- The horizontal arm of a swinging operator panel.
- At its inner end it meets a short upright, cut from the same stock, at a right angle. The upright's axis is the swivel axis and the datum.
- The panel stands on top of the arm, 470 mm out, on a round foot of 52 mm diameter with a 28 mm bore. Two M5 screws come down through the foot, 42 mm apart along the arm.
- An 8 mm cable runs inside the upright and the arm, and up through the foot.
- Load: a 4 kg panel, and 200 N from a person leaning on it.
- The outer end gets a flat cap.
- 40 a year, painted; welding shop.

A closed tube carries the load and hides the cable, so I take rectangular steel tube, 50 wide and 70 high. Strength hardly matters: 200 N at 470 mm, with the weight of panel and arm, is about 125 N·m, and the section modulus of 18,700 mm³ keeps that near 7 MPa.

What settles the 5 mm wall is the panel's foot. Its two M5 screws thread into the top wall alone, and 5 mm gives them six turns. Between them a 24 mm hole lets the cable up, with room for a bush that covers the cut edge.

One end is sawn at 45 degrees, longer on top, to meet the upright in a mitre that leaves the inside open for the cable. The other end is square, 540 mm from the swivel axis. The holes are drilled and tapped in a jig.

CAD program (CadQuery, mm):

```python
"""Boom. The origin is on the swivel axis, at the middle of the arm's height; the arm runs along -z, and +y is up."""

import cadquery as cq

LEAD_HOLE = 24
BOOM_W, BOOM_H, BOOM_WALL, BOOM_R = 50, 70, 5, 8
BOOM_L = 540
DESK_AT = 470
DESK_SCREWS = (-21, 21)
SCREW_D = 5


def rounded_bar(w, h, r):
    """Rounded bar along Z, from z = -BOOM_L to well above the mitre."""
    return (
        cq.Workplane("XY", origin=(0, 0, -BOOM_L))
        .rect(w, h)
        .extrude(BOOM_L + BOOM_H)
        .edges("|Z")
        .fillet(r)
    )


def mitred_boom_tube():
    """From a 45 degree mitre through the origin, long on +y, down to z = -BOOM_L."""
    tube = rounded_bar(BOOM_W, BOOM_H, BOOM_R).cut(
        rounded_bar(BOOM_W - 2 * BOOM_WALL, BOOM_H - 2 * BOOM_WALL, BOOM_R - BOOM_WALL)
    )
    mitre = (
        cq.Workplane("YZ")
        .polyline([(-BOOM_H, -BOOM_H), (2 * BOOM_H, 2 * BOOM_H), (-BOOM_H, 2 * BOOM_H)])
        .close()
        .extrude(BOOM_W, both=True)
    )
    return tube.cut(mitre)


# Holes through the upper wall
desk = cq.Workplane("XZ", origin=(0, BOOM_H / 2, -DESK_AT))
lead_hole = desk.circle(LEAD_HOLE / 2).extrude(BOOM_WALL)
screw_holes = (
    desk.pushPoints([(0, z) for z in DESK_SCREWS])
    .circle(SCREW_D / 2)
    .extrude(BOOM_WALL)
)

result = mitred_boom_tube().cut(lead_hole).cut(screw_holes)
```
